Between the two steel poles of a switchable magnet gripper goes a ring that keeps them magnetically apart, closes the air chamber and stops the moving magnet. Heights are from the gripping face: the outer pole has a Ø25.8 bore from 1 to 3 mm, with a 0.2 mm bevel at its upper edge, then Ø27 up to 3.7 mm and Ø29 from there to 7.7 mm; the centre pole is Ø21.9 up to 3.5 mm, with a Ø23.2 head up to 4.5 mm; and a Ø24.8 steel shoe with a 0.2 mm edge bevel must stop 0.35 mm above that head, with air still able to get under it. The ring sees 0.9 MPa from above, about 400 N from the landed shoe and 500 N pushing the centre pole inward; 300 are needed a year.

Brass is non-magnetic, turns quickly and takes tin-silver solder, which both seals and holds the joints. The ring is turned from bar, with 0.05 mm of room for solder at the outer wall, and is nickel plated with the body.

Shoulders carry the air load. The collar, Ø26.9, rests on the outer pole's step: 0.9 MPa over the Ø27 bore is about 515 N, or 18 MPa on that narrow seat. An inner ledge carries the centre pole's head in the same way. The inward push is left to the solder.

The rim is 3.85 mm above the ring's underside, so the shoe stops 4.85 mm above the gripping face. It lands on the rim between Ø23.3 and Ø24.4, at about 11 MPa. A slot 3.2 mm wide and 0.35 mm deep, milled straight across, lets air under the landed shoe.

The model, in CadQuery:

```python
"""Separator. Non-magnetic ring that keeps the two poles apart, closes the lower chamber and stops the piston.

Its origin is in its underside, 1 mm above the gripping face.
"""

import cadquery as cq

LOOSE = 0.1  # the room for solder, on the diameter
FINE_EDGE = 0.2
EDGE = 0.3
BODY_D = 35
POLE_PROUD = 1
MOUTH_D, BODY_BORE, STEP_Z = 25.8, 27, 3
POLE_D = 22
POLE_H, POLE_HEAD_D, POLE_HEAD_Z = 4.5, 23.3, 3.5
STOP_GAP = 0.35  # the shoe lands on the separator so far above the pole, and 0.35 MPa can lift it
SEPARATOR_H = POLE_H + STOP_GAP - POLE_PROUD
SEPARATOR_NOSE, SEPARATOR_LEDGE = STEP_Z - POLE_PROUD, POLE_HEAD_Z - POLE_PROUD
VENT_W = 3.2  # slots in the separator's rim let the air under the shoe


def half_section(*corners):
    """The sketch of a turned piece, from (diameter, height) corners."""
    return cq.Workplane("XZ").polyline([(d / 2, z) for d, z in corners]).close()


nose, collar = MOUTH_D - LOOSE, BODY_BORE - LOOSE
ring = half_section((POLE_D, 0), (nose, 0), (nose, SEPARATOR_NOSE), (collar, SEPARATOR_NOSE),
                    (collar, SEPARATOR_H), (POLE_HEAD_D, SEPARATOR_H),
                    (POLE_HEAD_D, SEPARATOR_LEDGE), (POLE_D, SEPARATOR_LEDGE)).revolve(360, (0, 0, 0), (0, 1, 0))
ring = ring.faces("<Z").edges(cq.selectors.RadiusNthSelector(-1)).chamfer(EDGE)
ring = ring.edges(cq.selectors.RadiusNthSelector(0)).edges(">Z").chamfer(FINE_EDGE)
vents = cq.Workplane("XY").workplane(offset=SEPARATOR_H).rect(VENT_W, BODY_D).extrude(-STOP_GAP)

result = ring.cut(vents)
```
